Heights are from the top of a fixed bearing seat, on the vertical axis of a robot's turning head.
- The part closes the neck between the robot's body and its head, and keeps dust off the bearings.
- Seat: 52 mm outside, with three M3 threads evenly spaced on a 44.5 mm circle, one of them straight behind the axis. The upper bearing's outer ring, 37 mm, ends flush with it and must be held down against a 100 N lift on the head.
- The turning spindle is 28 mm thick, with a 50 mm flange from 27 to 33 mm up. The head's floor turns at 33 mm.
- The body's deck lies 15 mm up at the axis and falls 3° to the rear. Its notch is 62 mm wide and ends 31 mm behind the axis; in front, a screen's housing closes it 38 mm ahead of the axis.
- No remaining gap may pass a 12.5 mm ball.
- 100 a year, in view.

One piece has to clamp a bearing, hide the neck and cover a notch in a sloping deck. Sintered PA12 makes that shape without tools, and dyeing gives the colour.

The base is a 3 mm floor on the seat, held by three M3 screws. Its 34 mm hole laps the 37 mm ring by 1.5 mm all round, and clears the spindle by 3 mm.

From there a 60 mm tube with a 3 mm wall rises to 31.5 mm. It ends 1.5 mm below the turning floor and surrounds the spindle's flange with a 2 mm gap. Dust must go over the edge and round the flange to reach the bearings.

A brim, 76 × 72 mm and 2 mm thick, slopes with the deck and floats 1 mm above it, so the seat alone carries the collar. It laps the notch by 7 mm at the sides and about 8 mm behind. The slot left in front is about 5 mm.

CAD program (FreeCAD, mm):

```python
"""Neck collar. Caps the bearings, shields the spindle's flange from dust and covers the notch in the deck.
The seat's top, from which the brief measures heights, is at z = 41 here; the rear is +Y."""

import math
import FreeCAD as App
import Part
from FreeCAD import Vector

CLEAR = {2: 2.4, 2.5: 2.9, 3: 3.4, 4: 4.5, 5: 5.5, 6: 6.6}
DRAFT = 3
SEAM = 1
BAR_D = 40
UPRIGHT_Y = 108
UPRIGHT_TOP = 1165
DECK_TOP = 1223
PAN_Y = 168
HEAD_Z = 1239
PAN_BEARING = (25, 37, 7)
BEARING_SPAN = 34
SEAT_LIP = (34, 2)
COLLAR_CIRCLE = 44.5
COLLAR_D, COLLAR_WALL, COLLAR_BRIM, COLLAR_GAP = 60, 3, (76, 72), 1.5


def sin(a):
    return math.sin(math.radians(a))


def cos(a):
    return math.cos(math.radians(a))


FRAME_Y = UPRIGHT_Y + BAR_D / 2
SEAT_H = BEARING_SPAN + PAN_BEARING[2]  # the seat's top; z = 0 is the underside of the plate that carries the seat
SPINDLE_TOP = HEAD_Z - UPRIGHT_TOP
LEFT = Vector(1, 0, 0)


def circle_of(d, angles, z):
    return [Vector(d / 2 * cos(a), d / 2 * sin(a), z) for a in angles]


ON_PAN = App.Placement(Vector(0, PAN_Y, UPRIGHT_TOP), App.Rotation())
COLLAR_HOLES = circle_of(COLLAR_CIRCLE, (90, 210, 330), SEAT_H)


def pierce(places, d, depth):
    """A hole that also starts clear of the face."""
    return [Part.makeCylinder(d / 2, depth + 2, p - Vector(0, 0, 1)) for p in places]


def rounded(w, h, r, thickness):
    plate = Part.makeBox(w, h, thickness, Vector(-w / 2, -h / 2, 0))
    corners = [e for e in plate.Edges if e.BoundBox.XLength < 0.01 and e.BoundBox.YLength < 0.01]
    return plate.makeFillet(r, corners)


DECK_PLANE = App.Placement(Vector(0, FRAME_Y, DECK_TOP), App.Rotation(LEFT, -DRAFT))

top = SPINDLE_TOP - COLLAR_GAP
deck = ON_PAN.inverse() * DECK_PLANE * App.Placement(Vector(0, PAN_Y - FRAME_Y + 3, SEAM), App.Rotation())

brim = rounded(*COLLAR_BRIM, 8, 2).transformed(deck.toMatrix())
boss = Part.makeCylinder(COLLAR_D / 2, top - SEAT_H, Vector(0, 0, SEAT_H))
collar = brim.fuse(boss).removeSplitter()

bore = Part.makeCylinder(
    COLLAR_D / 2 - COLLAR_WALL, top - SEAT_H - COLLAR_WALL, Vector(0, 0, SEAT_H + COLLAR_WALL)
)
collar = collar.cut(bore)
for hole in pierce([Vector(0, 0, SEAT_H)], SEAT_LIP[0], COLLAR_WALL) + pierce(COLLAR_HOLES, CLEAR[3], COLLAR_WALL):
    collar = collar.cut(hole)

result = collar.removeSplitter()
Part.show(result)
```
